- The catch couples a loose crank to a driven one on the same spindle, and lets go when a trip pawl presses it.
- Datum: the spindle's axis at open, angles anticlockwise from the front, 0° toward the rotor.
- It turns on a 10 mm pin of the loose crank, at radius 60, 163.4°. The pin leaves 6.75 of length.
- The driven crank has a notch from 104.5° to 117°, with its floor at radius 38.5. The wall at 117° is a tooth that rises to 42 and pushes clockwise.
- Closed, 120° clockwise, the pawl presses the spot that was at radius 81.7, 175°.
- A leg spring of 1.1 wire holds it in. Its leg hooks in 16 from the pin, in the direction 43°.
- At closed it holds back a spring with 190 N. If the rotor jams, the tooth pushes with 3.2 kN.
- 200 a year.

A light press must free a loaded catch, so the load must not help or hinder it. The tooth's face is radial, and its push runs within about 2 mm of the pivot pin. It therefore hardly turns the catch, and the pawl has to beat little more than friction and the small spring.

The nose fills the notch with 0.4° of play on each side and overlaps the tooth by 3.5. From there a hook bends outward round the tooth to the pin. On the far side, a toe 26 long meets the pawl with a 3 mm radius. The nose is 43.7 from the pin, so 3.5 x 26 / 43.7 = 2.1 mm at the toe frees it.

I cut it from 6.35 plate, which turns freely in the 6.75 that the pin leaves. C45 can be induction-hardened at the nose, which is then ground, since sliding under load would wear its edge. The pin's hole is reamed in a boss of 19, and a 1.5 hole takes the spring.

The model, in build123d:

```python
"""Trip catch. The origin is the spindle. The rotor lies at 60° (SLANT), so angles from x are 60° more than those from the datum. When the trip pawl presses its toe, its nose leaves the notch and the opening spring has the crank."""

from math import asin, cos, degrees, radians, sin
from build123d import *

CUT = Mode.SUBTRACT


def polar(radius, angle, about=(0, 0)):
    return about[0] + radius * cos(radians(angle)), about[1] + radius * sin(radians(angle))


PLATE = 6.35
SLANT = 60
STOP_R = 58
PIN = 12
LOBE_W = 21
STOP_ARM, STOP_BESIDE = STOP_R + 2, degrees(asin((LOBE_W + PIN + 0.2) / 2 / STOP_R))
ROOT_R = 0.6
NOTCH_R = 38.5
TOOTH_R = 42
TOOTH_ANGLE = 117
HEEL_ANGLE = 104.5
PIVOT = polar(STOP_ARM, SLANT + 180 - STOP_BESIDE)
PIVOT_D = 10
TOE = polar(26, 263, PIVOT)
TOE_R = 3
NOSE_PLAY = 0.4
CATCH_EYE = (16, 103)
CATCH_HOLE = 1.5


def discs(plane, spots, diameter, amount, mode=Mode.ADD):
    with BuildSketch(plane) as outline:
        with Locations(*spots):
            Circle(diameter / 2)
    extrude(outline.sketch, amount, dir=plane.z_dir, mode=mode)


play = NOSE_PLAY

tip, face = SLANT + HEEL_ANGLE + NOSE_PLAY, SLANT + TOOTH_ANGLE - play
hook = [(NOTCH_R, tip), (49, tip), (54, 178), (67, 220), (53, 220), (45, 195), (TOOTH_R + 1.5, face), (NOTCH_R, face)]
with BuildPart() as catch:
    with BuildSketch() as outline:
        Polygon(*(polar(*p) for p in hook), align=None)
        fillet(outline.vertices(), ROOT_R)
        SlotCenterPoint((Vector(PIVOT) + Vector(TOE)) / 2, TOE, 2 * TOE_R)
        with Locations(PIVOT):
            Circle(9.5)
            Circle(PIVOT_D / 2, mode=CUT)
    extrude(amount=PLATE)
    discs(Plane.XY, [polar(*CATCH_EYE, PIVOT)], CATCH_HOLE, PLATE, CUT)

result = catch.part
```
